Water leaves a pool robot upward through a round duct in its roof. This guard covers the outlet. Heights are from the duct's rim.

- The rim is about 60 mm inside and 66 mm outside. It has a notch at the front, 2.6 mm wide and 2 mm deep.
- A roof panel surrounds the guard with a 66.4 mm hole. The panel's lower edge lies at 2.5 mm and its top at about 12.5 mm on the axis, rising aft at about 6 degrees.
- The impeller's blades end 33 mm below the rim.
- A 12 mm test finger must not pass.
- Flow: about 14 m³/h, with little loss.
- It stays on in use and comes off with a hooked screwdriver, to clear the impeller.
- Poolside sun and chlorine.
- 50,000 a year.

Finger and flow pull against each other. Two inner rings and eight spokes, about 2 mm thick, leave gaps of about 10 mm, too narrow for the test finger. Some three quarters of the duct's area stays open, so the water passes at about 1.8 m/s.

The outer ring stands on the duct's rim and fits the panel's hole. Two fingers, 6.4 mm wide and 1.2 mm thick, are freed from it by slits. Their barbs catch about 0.5 mm under the panel's edge, and an estimated 30 N draws them out. Screws would have needed room in the duct's wall.

The top is cut at 6 degrees to lie with the roof. That only fits one way round, so a key 2.2 mm wide drops into the notch.

It is moulded in ASA for the sun. All bars taper upward, so it leaves a plain two-part mould. The sides of the slits lean 3.5 degrees where the mould halves meet.

CAD program (build123d, mm):

```python
"""Grille."""

import math
from build123d import *

SUB, AND = Mode.SUBTRACT, Mode.INTERSECT
grille_d = 66
grille_z = 235
grille_tilt = 6
duct_top = 222
grille_fingers, grille_finger, grille_key = (67.5, 247.5), (6.4, 1.2, 9.5), (2.2, 1.8)  # headings; width, thickness, length; width, depth
shut_lean = 3.5  # where one half of a mould shuts on the other


def slope(degrees):
    return math.tan(math.radians(degrees))


def outline(points, plane=Plane.XY, rounds=()):
    """rounds: (number of a corner, its radius)"""
    face = Face(Wire.make_polygon(points))
    for k, r in rounds:
        face = face.fillet_2d(r, [face.vertices().sort_by_distance((*points[k], 0))[0]])
    return plane * face


def block(xs, ys, z0, z1, r=0.0, draft=1.0, grow=0.0, plane=Plane.XY, mode=Mode.ADD):
    """A drafted block with round corners: xs by ys, and grow more all round, at z0; narrower by the draft at z1."""
    ends = []
    for z, more in ((z0, grow), (z1, grow - abs(z1 - z0) * slope(draft))):
        size = xs[1] - xs[0] + 2 * more, ys[1] - ys[0] + 2 * more
        face = Face(Wire.make_rect(*size))
        ends.append(plane * Pos(sum(xs) / 2, sum(ys) / 2, z) * (face.fillet_2d(r + more, face.vertices()) if r else face))
    return loft(ends, ruled=True, mode=mode)


def about(centre, size):
    return centre - size / 2, centre + size / 2


def turned(points, mode=Mode.ADD, rounds=()):
    """A half section (r, z) revolved about z."""
    return revolve(outline(points, Plane.XZ, rounds), Axis.Z, mode=mode)


def sharp_corners(body, where=lambda at: True, outside=False):
    """The sharp inside corners of a body, or its outside ones, whose middles lie where the test says."""
    flanks_of = {}
    for face in body.faces():
        for edge in face.edges():
            if where(edge @ 0.5):
                flanks_of.setdefault(edge, []).append((face.normal_at(edge @ 0.5), edge % 0.5))
    turn = lambda first, second: first[0].cross(second[0]).dot(first[1])
    return [edge for edge, both in flanks_of.items() if len(both) == 2 and turn(*both) * (1 if outside else -1) > 0.5]


def heading_plane(degrees):
    return Plane.XY.rotated((0, 0, degrees))


def grille_finger_lanes():
    with BuildPart() as lanes:
        with BuildSketch():
            with PolarLocations(grille_d / 2, len(grille_fingers), grille_fingers[0]):
                Rectangle(6, grille_finger[0])
        extrude(amount=grille_finger[2] + 1, taper=-shut_lean)
    return lanes.part


def grille_reliefs():
    """What frees the snap fingers from the ring."""
    r, (w, _, length) = grille_d / 2, grille_finger
    with BuildPart() as reliefs:
        for heading in grille_fingers:
            block((r - 4, r + 2), about(0, w + 5), 0, length, draft=shut_lean, plane=heading_plane(heading))
    return reliefs.part


r, top, (_, t, length) = grille_d / 2, grille_z - duct_top, grille_finger
with BuildPart() as fingers:  # their barbs lie under the roof panel's edge, and a hooked screwdriver draws them out at 30 N
    turned([(r - t + 0.1, 0), (r - 0.2, 0), (r + 0.75, 1.5), (r + 0.75, 2), (r + 0.15, 2.5), (r + 0.02, 2.5), (r - 0.12, length + 0.5), (r - t - 0.15, length + 0.5)])
    add(grille_finger_lanes(), mode=AND)
with BuildPart() as grille:
    turned([(r - 2.8, 0), (r + 0.05, 0), (r - 0.35, top + 5), (r - 2.35, top + 5)])
    for radius in (6.5, 19):
        turned([(radius - 1.15, 0), (radius + 1.15, 0), (radius + 0.7, top + 5), (radius - 0.7, top + 5)])
    for k in range(8):
        block((6.5, r - 1.5), (-1.05, 1.05), 0, top + 5, draft=0.7, plane=heading_plane(45 * k))
    fillet(sharp_corners(grille), 1)
    add(grille_reliefs(), mode=SUB)
    add(fingers.part)
    block((0.3 - r, 2.5 - r), about(0, grille_key[0]), 0, -grille_key[1])  # key into the duct's rim
    split(bisect_by=Plane((0, 0, top - 0.6), z_dir=(-slope(grille_tilt), 0, 1)), keep=Keep.BOTTOM)

result = grille.part
```
